- Job: the seat on which a crane hook carries a 400 kg vacuum lifter. It must keep the hook central and let the lifter swing.
- It turns on a fixed pin of 19.9 mm diameter, between two steel cheeks whose inner faces are 50 mm apart.
- The hook is 20 mm thick at its seat and has a 30 mm mouth.
- The nearest other steel is a flat face 69 mm from the pin's axis; the hook's tip passes through that gap too.
- Load: 4.6 kN, lifter included, always through the hook.
- Outdoors, in rain and grit.
- 300 a year.

The hook has to find the middle by itself, so the spool is waisted. A 21 mm wide land takes the 20 mm hook. On each side a flank rises 3.5 mm over 10 mm to a rim of 34 mm diameter, so a hook set down off centre slides back.

The waist is 27 mm across. That passes the 30 mm mouth and leaves a 3.5 mm wall round the 20 mm bore. The wall is backed by the pin all along, so it works in compression. Pressure on the pin is 4,600/(49 × 19.9) = 4.7 MPa, low enough for steel on steel at a slow swing.

At 49 mm long it has 1 mm of end play between the cheeks. It is turned from C45 bar, with the bore reamed. C45 wears better under a hook than mild steel and costs little more.

CAD program (CadQuery, mm):

```python
"""Hook spool. The crane's hook lies in its waist."""

import cadquery as cq

EYE_HOLE = 20
SPOOL_D, SPOOL_WAIST, SPOOL_L, SPOOL_RIM, SPOOL_FLANK = 34, 27, 49, 4, 10

half = [(SPOOL_WAIST / 2, SPOOL_L / 2 - SPOOL_RIM - SPOOL_FLANK), (SPOOL_D / 2, SPOOL_L / 2 - SPOOL_RIM), (SPOOL_D / 2, SPOOL_L / 2), (0, SPOOL_L / 2)]
spool = (
    cq.Workplane("XZ")
    .polyline([(r, -z) for r, z in half[::-1]] + half)
    .close()
    .revolve(360, (0, 0, 0), (0, 1, 0))
    .faces(">Z")
    .workplane()
    .hole(EYE_HOLE)
)

result = spool
```
